- Carries a small conveyor's whole frame from a mounting plate on one side.
- Datum: pulley axis at the mounting plate's rear face; x toward the idler, depth into the conveyor.
- Gearbox nose: 12.97 mm diameter, on the axis, to depth 6. The output shaft turns inside it.
- Dowel: 3 mm, at x 15, to depth 4.5.
- The mounting plate, 5 mm thick, has a hole for an M5 screw at x 22.
- Conveyor bed: begins at x 16, its side at depth 0. Its side slot is 10 mm high to depth 5.5, then 13.4 mm high to depth 8.1. An M2.5 screw rises through the bed at x 26.5, depth 3.4.
- Pulley: 19.6 mm across, from depth 8.3.
- Worst load: a 100 N hand on the idler, up to 76.5 mm from the axis.
- Indoors, dry; 200 a year.

A hand on the idler makes 7.65 Nm about the pulley axis, too much to trust to one clamped screw. A 13 mm bore on the gearbox nose and a 3.02 mm hole on the dowel carry it: 7,650 / 15 = 510 N at the dowel. The M5 screw only clamps.

The plate is milled from 6061-T6. Its tongue fills the bed's slot, 9.9 mm high and 8 mm deep, with a 13 mm head that hooks behind the lips. Where it enters the bed it sees 6,050 / (8 × 9.9² / 6) = 46 MPa. The end has 0.4 mm lead-ins so that the bed slides on.

Round the axis a 2 mm cheek carries a 17 mm boss, which gives the bore its full 8 mm of length and stops 0.3 mm short of the pulley. The cross hole for the bed's screw lies between two M5 threads, with 0.75 mm walls. The second M5 thread and the shallow notch in the rim have no duty here.

The model, in OpenSCAD:

```openscad
// Near drive plate. Sits on the gearbox's nose and a dowel, which carry the frame; the shaft passes freely.

$fn = 96;
eps = 0.01;

EDGE = 0.3;  // broken edges and lead-ins
FRAME_DOWEL = [3, 8, 3.5];
DOWEL_PLAY = 0.02;
DOWEL_PILOT = 0.2;  // each hole is drilled this much smaller,
DOWEL_AIR = 0.5;    // and this much deeper, than it is reamed
SLOT_H = 10;  // mouth of the T-slot in each side
SLOT_LIP = 5.5;
LOCK_M = 2.5;
LOCK_INSET = 3.4;
SIDE_H = 18.5;
SIDE_T = 8;
CHEEK_T = 2;
BLOCK_X = 11;
SHOULDER_X = 16;
TONGUE_END = 34.3;
SLIDE_PLAY = 0.1;
TONGUE_H = SLOT_H - SLIDE_PLAY;
NECK_T = SLOT_LIP + SLIDE_PLAY / 2;
HEAD_H = 13;  // T-head of the tongue
HEAD_X = 20.5;
TONGUE_LEAD_IN = 0.4;  // round the tongue's end
MOUNT_M = 5;
MOUNT_X = [22, 31];
LOCK_X = (MOUNT_X[0] + MOUNT_X[1]) / 2;
NOTCH_W = 5.6;
NOTCH_ANGLE = 135;
DRIVE_NOTCH_FLOOR = 8.5;  // the drive plates' notch is only a shallow step
NOTCH_R = 0.8;  // corners of the notch
BOSS_D = 17;
FRAME_DOWEL_X = 15;  // clocks the plate on the mounting plate
FRAME_PILOT_D = 13;

// A round piece about Z from its [diameter, z] outline.
module turned(outside) {
    rotate_extrude()
        polygon([
            [0, outside[0][1]],
            for (p = outside) [p[0] / 2, p[1]],
            [0, outside[len(outside) - 1][1]]
        ]);
}

// What a chamfered, tapped through hole takes away above z = 0.
module tapped(m, depth) {
    turned([[m + 0.5, -eps], [m + 0.5, 0], [m, 0.25], [m, depth + eps]]);
}

// What a through bore with a lead-in takes away above z = 0.
module seat(d, depth, lead_in = EDGE) {
    turned([[d + 2 * lead_in, -eps], [d + 2 * lead_in, 0], [d, lead_in], [d, depth + eps]]);
}

// What a blind, reamed hole for a dowel takes away above z = 0.
module dowel_hole(d, depth, fit = 0) {
    turned([
        [d + fit + 2 * EDGE, -eps], [d + fit + 2 * EDGE, 0],
        [d + fit, EDGE], [d + fit, depth],
        [d - DOWEL_PILOT, depth], [d - DOWEL_PILOT, depth + DOWEL_AIR]
    ]);
}

// A bar of the tongue from x0 to its end, with a lead-in at the sides and top, and of height "under" below.
module tongue_bar(x0, high, z0, under) {
    c = TONGUE_LEAD_IN;
    hull() {
        translate([x0, -high / 2, z0])
            cube([TONGUE_END - c - x0, high, SIDE_T - z0]);
        translate([x0, -high / 2 + c, z0 + under])
            cube([TONGUE_END - x0, high - 2 * c, SIDE_T - c - z0 - under]);
    }
}

module cheek() {
    linear_extrude(CHEEK_T)
        difference() {
            union() {
                circle(d = SIDE_H);
                translate([0, -SIDE_H / 2]) square([BLOCK_X, SIDE_H]);
            }
            rotate(NOTCH_ANGLE)
                translate([DRIVE_NOTCH_FLOOR + NOTCH_W / 2, 0])
                    offset(r = NOTCH_R)
                        square(NOTCH_W - 2 * NOTCH_R, center = true);
        }
}

// The plate without its bore and dowel hole: origin on the pulley's axis in the bed's side face, tongue toward +X, Z inward.
module drive_plate() {
    difference() {
        union() {
            cheek();
            translate([BLOCK_X, -SIDE_H / 2, 0])
                cube([SHOULDER_X - BLOCK_X, SIDE_H, SIDE_T]);
            tongue_bar(SHOULDER_X, TONGUE_H, 0, 0);
            tongue_bar(HEAD_X, HEAD_H, NECK_T, TONGUE_LEAD_IN);
            translate([0, 0, CHEEK_T])
                cylinder(d = BOSS_D, h = SIDE_T - CHEEK_T);
        }
        for (x = MOUNT_X)
            translate([x, 0, 0]) tapped(MOUNT_M, SIDE_T);
        translate([LOCK_X, 0, LOCK_INSET])
            rotate([90, 0, 0])
                cylinder(d = LOCK_M, h = SIDE_H, center = true);
    }
}

difference() {
    drive_plate();
    seat(FRAME_PILOT_D, SIDE_T);
    translate([FRAME_DOWEL_X, 0, 0])
        dowel_hole(FRAME_DOWEL[0], FRAME_DOWEL[1] - FRAME_DOWEL[2], DOWEL_PLAY);
}
```
